Under each side of a 470 kg battery cabinet, a member passes the weight of two uprights to two levelling feet. The uprights stand at its two ends on a 3 mm steel deck, which is welded on top of it, 44 mm above the floor with the feet drawn in. Each is 90.5 mm wide and 130 mm deep, with its web over the member's inner edge, and the pair measures 542 mm from front to back. The feet have M12 stems and pads 50 mm across; their axes lie on the centre line, 45 mm from each end, and pass through the deck in 14 mm holes. If the cabinet rocks on two feet, each carries 2.3 kN; a rare hard push at its top puts 3.25 kN on each of two. Yearly need: 6000.

The feet push up in the middle, while the uprights' webs press down at the inner edge. An inverted channel suits both: its web takes the feet, and its inner leg stands right under the uprights' webs. It is 90.5 mm wide, 44 mm high and 542 mm long, laser cut and bent from 3 mm mild steel. The 84.5 mm between the legs swallows the 50 mm pads, so the legs can stand on the floor when the feet are drawn in.

Two 14 mm holes clear the M12 stems, whose nuts are welded below the web.

Taking the web as simply supported, the hard push gives 3250 N × 87.5 / 4 = 71 Nm. Web and deck together, over the 90 mm around a foot less its hole, offer 2 × 76 × 3² / 6 = 228 mm³. That is 312 MPa against 235, so the surface yields. The full plastic moment, 1.5 × 228 × 235 = 80 Nm, still holds; a small dent is possible, and this is to be tested. Rocking gives 221 MPa.

The part in build123d (millimetres):

```python
"""Base side. Lies under two uprights and takes two levelling feet."""

from build123d import *

CLEAR = {3: 3.4, 4: 4.5, 5: 5.5, 6: 6.6, 8: 9, 10: 11, 12: 14}  # clearance holes
BASE_T = 3
BASE_H = 47
CHANNEL_H = BASE_H - BASE_T
FEET_Y = (85, 537)
FRAME_X = 322.5
BAY_X = 232
FRAME_FRONT = 40
FRAME_REAR = 582
UPRIGHT_W = FRAME_X - BAY_X
FRAME_D = FRAME_REAR - FRAME_FRONT
FRAME_Y = (FRAME_FRONT + FRAME_REAR) / 2


def level(z):
    """Sketch in x, y; a positive amount goes up."""
    return Plane.XY.offset(z)


def front(y):
    """Sketch in x, z; a positive amount comes forward."""
    return Plane.XZ.offset(-y)


def grid(us, vs):
    return [(u, v) for u in us for v in vs]


def about(origin, points):
    return [(u - origin[0], v - origin[1]) for u, v in points]


def circles(plane, points, d):
    with BuildSketch(plane) as sketch, Locations(*points):
        Circle(d / 2)
    return sketch.sketch


def outline(plane, corners, r=0):
    """A closed outline; a corner is (u, v), rounded by r, or (u, v, its own radius)."""
    with BuildSketch(plane) as sketch:
        Polygon(*[c[:2] for c in corners], align=None)
        for c in corners:
            if radius := c[2] if len(c) > 2 else r:
                fillet(sketch.vertices().sort_by_distance((*c[:2], 0))[0], radius)
    return sketch.sketch


def beside(path, distance, left_r, right_r, end_r=0):
    """The line at a distance to the left of a path, with a radius for its left and for its right turns."""
    points = [Vector(*p) for p in path]
    ways = [(b - a).normalized() for a, b in zip(points, points[1:])]
    corners = []
    for p, a, b in zip(points, ways[:1] + ways, ways + ways[-1:]):
        q, turn = p + Vector(0, 0, 1).cross(a + b) * (distance / (1 + a.dot(b))), a.cross(b).Z
        corners.append((q.X, q.Y, end_r if abs(turn) < 1e-6 else left_r if turn > 0 else right_r))
    return corners


def folded(plane, path, t, r=0):
    """Section of a bent sheet: the metal lies left of the path, inside radii are r or one thickness."""
    r = r or t
    return outline(plane, beside(path, 0, r + t, r) + beside(path, t, r, r + t)[::-1])


def channel(plane, w, h, t, r=0):
    """Section of a channel: its web lies on v = 0, its legs reach to v = h."""
    path = [(-w / 2, h), (-w / 2, 0), (w / 2, 0), (w / 2, h)]
    return folded(plane, path if h > 0 else path[::-1], t, r)


CUT = Mode.SUBTRACT

with BuildPart() as p:
    extrude(channel(front(0), UPRIGHT_W, -CHANNEL_H, BASE_T), FRAME_D / 2, both=True)
    extrude(circles(level(0), about((0, FRAME_Y), grid([0], FEET_Y)), CLEAR[12]), -BASE_T, mode=CUT)

result = p.part
```
